- This rod connects an earthing switch's shaft to a sliding bar, which locks the cable door and the circuit breaker's truck.
- Datum: the bar's pin, with the switch open. The shaft's pin lies 447.6 mm behind and 36.4 mm below it.
- Both pins are shoulder screws, 10 mm in diameter and 6.5 mm long under the head.
- The bar's pin slides 85 mm back; the other swings through 90° on a 60 mm radius.
- In the rod's plane, a fixed plate ends 20 mm in front of the datum. Another edge runs 21 mm above it, to 110 mm behind.
- A forced crank puts 7 kN on the drive. With the door open it pushes the rod: (7 kN x 50 mm - 55 N m of springs) / 39 mm = 7.6 kN.
- With the truck in the way it pulls: (7 kN x 82 mm - 40 N m) / 46 mm = 11.6 kN at most.
- Indoors, condensation possible. 2,000 a year.

Buckling decides the shape. The pins' shoulders limit the thickness to about 6 mm, so the stiffness must come from width. The link is a flat plate, laser-cut from 6 mm S235 and zinc plated.

- **Middle:** 64 mm wide, it buckles sideways at about π² x 210,000 x (64 x 6³ / 12) / 449² = 11.8 kN, against a push of 7.6 kN. A strip of 26 mm, the width of the ends, would give way at 4.8 kN. Plate rolled 0.25 mm thin decides the width: at 5.75 mm a middle of 44 mm would buckle at 7.2 kN, 0.4 kN short, and the earth could come off with the door open. At 64 mm even thin plate bears 10.4 kN. These sums are for a straight link, so a forced crank has to be tested.
- **Lower edge:** the middle reaches 22 mm above the pins' line and 42 mm below it, where the plane is free. Its centre lies 10 mm off that line, so the pull also bends it in its own plane: 11,600 / 384 + 116,000 / 4,096 = 59 MPa.
- **Ends:** they narrow to 26 mm and stop 13 mm beyond the pins, which leaves 7 mm to the plate in front. The full width begins 60 mm from each pin and stays about 4 mm under the edge above.
- **Eyes:** 10.1 mm, reamed, 449 mm apart. Above the hole, on its narrower side, 9.5 x 6 mm remain and take about half the pull: 5,800 / 57 = 102 MPa.

The part in OpenSCAD (millimetres):

```openscad
// Interlock link. Widest in the middle, against buckling if the crank is forced while the cable door is open.
// The origin is the bar's pin. Drawn level; in place, with the switch open, it slopes down 4.7 degrees to the shaft's pin.

$fn = 96;
eps = 0.01;

SOCKET_Z = 866;
EARTH_Y = 1020;
EARTH_THROW = 50;
EARTH_Z = SOCKET_Z - EARTH_THROW;
TOGGLE_CRANK = 60;
LOCK_PIN = [EARTH_Y - TOGGLE_CRANK * sin(45), EARTH_Z - TOGGLE_CRANK * cos(45)];
LOCK_BAR_T = 6;
LOCK_EYE = [530, 810];

length = norm(LOCK_PIN - LOCK_EYE);
upper_edge = [[-13, 13, 10], [60, 22, 50], [length - 60, 22, 50], [length + 13, 13, 10]];
// Deeper, where the plane is free, so that plate rolled thin doesn't buckle either.
lower_edge = [[-13, -13, 10], [60, -42, 50], [length - 60, -42, 50], [length + 13, -13, 10]];

function unit(v) = v / norm(v);
function xy(c) = [c[0], c[1]];

// The arc that rounds corner c, between its neighbours p and n.
function corner_arc(p, c, n, r) =
    let (
        u = unit(p - c),
        v = unit(n - c),
        half = acos(u * v) / 2,
        inward = unit(u + v),
        centre = c + inward * r / sin(half),
        middle = atan2(-inward[1], -inward[0]),
        sweep = 180 - 2 * half,
        steps = ceil(sweep * $fn / 360)
    )
    [for (i = [0 : steps])
        let (a = middle + sweep * (i / steps - 0.5))
        centre + r * [cos(a), sin(a)]];

// A convex polygon, anticlockwise; the third number rounds that corner.
module outline(corners) {
    count = len(corners);
    polygon([for (i = [0 : count - 1])
        each corner_arc(
            xy(corners[(i + count - 1) % count]),
            xy(corners[i]),
            xy(corners[(i + 1) % count]),
            corners[i][2]
        )]);
}

module link() {
    rotate([90, 0, 90])
        difference() {
            linear_extrude(LOCK_BAR_T)
                outline([
                    for (c = lower_edge) c,
                    for (i = [len(upper_edge) - 1 : -1 : 0]) upper_edge[i]
                ]);
            for (y = [0, length])
                translate([y, 0, -eps])
                    cylinder(d = 10.1, h = LOCK_BAR_T + 2 * eps);
        }
}

link();
```
